Four of these hold the pane in a fireplace's glass door, two at each upright side, so 2,400 are needed a year. The pane is glass-ceramic, 781 mm wide and 5 thick, wrapped at its edge in soft tape that should be squeezed to 3 mm on each face and covers 10 mm of the glass. It lies in a steel frame of 2 mm sheet, whose side walls are 787 mm apart inside and at least 31 mm high, measured from the frame's front face; the frame's window is 746 mm wide. The part bears on the tape 13 mm behind that front face, mustn't show in the window, and may not touch the glass. A hand cleaning the pane can push on it with 50 N. The door gets hot, and a broken pane has to be replaceable.

Soft tape needs an even squeeze at a set depth, so each retainer is a plain angle: one leg lies on the tape, the other against the frame's side wall. It is 1.5 mm S235, laser-cut, folded once and painted.

The pressing leg is 18 mm wide. It covers the tape fully and ends 2.5 mm outside the window, so it can't be seen from straight in front. From more than about 13° to the side its end does show through the glass, which misses the brief. The leg must be shortened to 13 mm, flush with the tape's edge: that hides it to about 35°, and from further round its end shows only in line with the tape's own edge. Where it passes the tape's edge, the tape's 3 mm keep it off the glass. The upright leg is 17 mm and ends 30 mm behind the frame's front, just inside the 31 mm wall.

Two 4.1 mm holes, 110 mm apart, take 4 mm blind rivets through the wall. They can be drilled out to change the pane. At 180 mm long, one retainer that takes the whole 50 N at the tape's inner edge, 11.5 mm from the upright leg, sees 8.5 MPa.

CAD program (OpenSCAD, mm):

```openscad
/*
Glass retainer.

z = 0 is the face that lies on the tape, 13 mm behind the frame's front face, and z points to the rear.
x = 0 is the face that lies on the frame's side wall.
*/

$fn = 96;

RETAINER_T = 1.5;
RETAINER_LENGTH = 180;
RIVET_PITCH = 110;
RETAINER_HOLES = [for (y = [-RIVET_PITCH / 2, RIVET_PITCH / 2]) [y, 10]];

eps = 0.01;

// Points of an arc about the centre of the bend
function bend(r, from, to) = [
    for (i = [0 : $fn / 4])
        let (a = from + (to - from) * i / ($fn / 4))
        [-2 * RETAINER_T + r * cos(a), 2 * RETAINER_T + r * sin(a)]
];

// Section of folded sheet: inside radius RETAINER_T, outside radius twice that
module retainer() {
    rotate([90, 0, 0])
        linear_extrude(height = RETAINER_LENGTH, center = true)
            polygon(concat(
                [[-18, 0]],
                bend(2 * RETAINER_T, -90, 0),
                [[0, 17], [-RETAINER_T, 17]],
                bend(RETAINER_T, 0, -90),
                [[-18, RETAINER_T]]
            ));
}

module rivet_holes() {
    for (p = RETAINER_HOLES)
        translate([eps, p[0], p[1]])
            rotate([0, -90, 0])
                cylinder(d = 4.1, h = 2 * RETAINER_T + eps);
}

difference() {
    retainer();
    rivet_holes();
}
```
